The upper half of a robot forearm needs a removable cover that also lets its cooling air out. Heights are in mm above the forearm's mid plane, angles about its axis.

1. It slides on from below over two plates 92.4 across, and over everything beneath them.
2. It ends under a ring at height 91.
3. Seven radial M2 set screws hold it, at height 10, every 51.43° from 25.71°. They stand in the frame and act as pegs.
4. A clear window ends at height 12.2. It should stay in view between the screws.
5. Air, 0.65 l/s, leaves just below the top plate, whose underside is at height 85.5.
6. People may lift the whole 2.5 kg hand by it.
7. The frame inside reaches 50 °C. The outside may be 105 across at most.
8. Quantity: 200 a year.

A plain tube open at both ends is the simplest form that slides over the plates. I saw it from phenolic laminate, which has about half the density of aluminium and needs no mould at 200 a year. The openings are then milled on an indexer.

The tube is 95 mm outside with a 1.2 mm wall, so its 92.6 mm bore runs over the plates with 0.1 mm all round. It stops 0.1 mm short of the ring.

Seven openings rise to height 16 and leave the window in view. The tabs between them reach down to height 7, each with a 2.1 mm hole for its peg. Lifting 25 N by seven pegs, each sunk 0.2 mm, presses the laminate with 25 / (7 x 2 x 1.0) = 1.8 MPa.

Twenty slanted vents, 8 mm wide and 13 mm high, are centred at height 80. The top plate's edge covers their upper 1 mm. Below it they open about 1,800 mm² together, so the air leaves at roughly 0.36 m/s. All their corners are rounded to suit an end mill.

The model, in build123d:

```python
"""Upper sleeve."""

import math
from build123d import *

SLEEVE_D, SLEEVE_WALL = 95, 1.2
SLEEVE_TOP_Z = 198
MID_Z = 107  # the two tiers mirror each other about this height; the sizes named _H count from it
BAYS = 7
TAB_H = 7
TAB_HOLE_H = 10
TAB_HOLE_D = 2.1
OPENING_H, OPENING_WIDTH, OPENING_LEAN, OPENING_R = 16, 22, 15, 4.5
VENTS, VENT_H, VENT_WIDTH, VENT_HEIGHT, VENT_LEAN, VENT_R = 20, 80, 8, 13, 33, 2.4
UPPER_SLEEVE_H = SLEEVE_TOP_Z - MID_Z - 0.1
POST_ANGLES = [360 / BAYS * k for k in range(BAYS)]
TAB_ANGLES = [angle + 180 / BAYS for angle in POST_ANGLES]
VENT_ANGLES = [360 / VENTS * k for k in range(VENTS)]


def polar(r, angle):
    return r * math.cos(math.radians(angle)), r * math.sin(math.radians(angle))


def radial(angle, r, z):
    """A plane that looks outward from the forearm's axis, with x to the right and y up."""
    return Plane((*polar(r, angle), z), x_dir=(*polar(1, angle + 90), 0), z_dir=(*polar(1, angle), 0))


def turned(*profile):
    """The solid that a profile of (radius, z) corners sweeps about z."""
    with BuildPart() as part:
        with BuildSketch(Plane.XZ):
            Polygon(*profile, align=None)
        revolve(axis=Axis.Z)
    return part.part


def ring(bore, d, bottom, top):
    return turned((bore / 2, bottom), (d / 2, bottom), (d / 2, top), (bore / 2, top))


def opening_outline():
    """The gap between two tabs, seen from outside."""
    lean = (OPENING_H - TAB_H) / 2 * math.tan(math.radians(OPENING_LEAN))
    top, bottom = OPENING_WIDTH / 2 - lean, OPENING_WIDTH / 2 + lean
    half = [(top, OPENING_H), (bottom, TAB_H), (bottom + 1.6 * OPENING_R, TAB_H), (bottom + 1.6 * OPENING_R, 0)]
    with BuildSketch() as outline:
        Polygon(*[(-x, y) for x, y in half], *half[::-1], align=None)
        fillet([v for v in outline.vertices() if abs(v.X) < bottom + 0.1], OPENING_R)
    return outline.sketch


def vent_outline():
    lean = VENT_HEIGHT / 2 * math.tan(math.radians(VENT_LEAN))
    with BuildSketch() as outline:
        Polygon(*[(x * VENT_WIDTH / 2 + y * lean, y * VENT_HEIGHT / 2) for x, y in ((-1, -1), (1, -1), (1, 1), (-1, 1))], align=None)
        fillet(outline.vertices(), VENT_R)
    return outline.sketch


end = UPPER_SLEEVE_H
vented = True

r = SLEEVE_D / 2
with BuildPart() as sleeve:
    add(ring(SLEEVE_D - 2 * SLEEVE_WALL, SLEEVE_D, TAB_H, end))
    with BuildSketch(*[radial(angle, r + 1, 0) for angle in POST_ANGLES]):
        add(opening_outline())
    extrude(amount=-8, mode=Mode.SUBTRACT)
    if vented:
        with BuildSketch(*[radial(angle, r + 1, VENT_H) for angle in VENT_ANGLES]):
            add(vent_outline())
        extrude(amount=-4, mode=Mode.SUBTRACT)
    with Locations(*[radial(angle, r, TAB_HOLE_H) for angle in TAB_ANGLES]):
        Cylinder(TAB_HOLE_D / 2, 4 * SLEEVE_WALL, mode=Mode.SUBTRACT)

result = sleeve.part
```
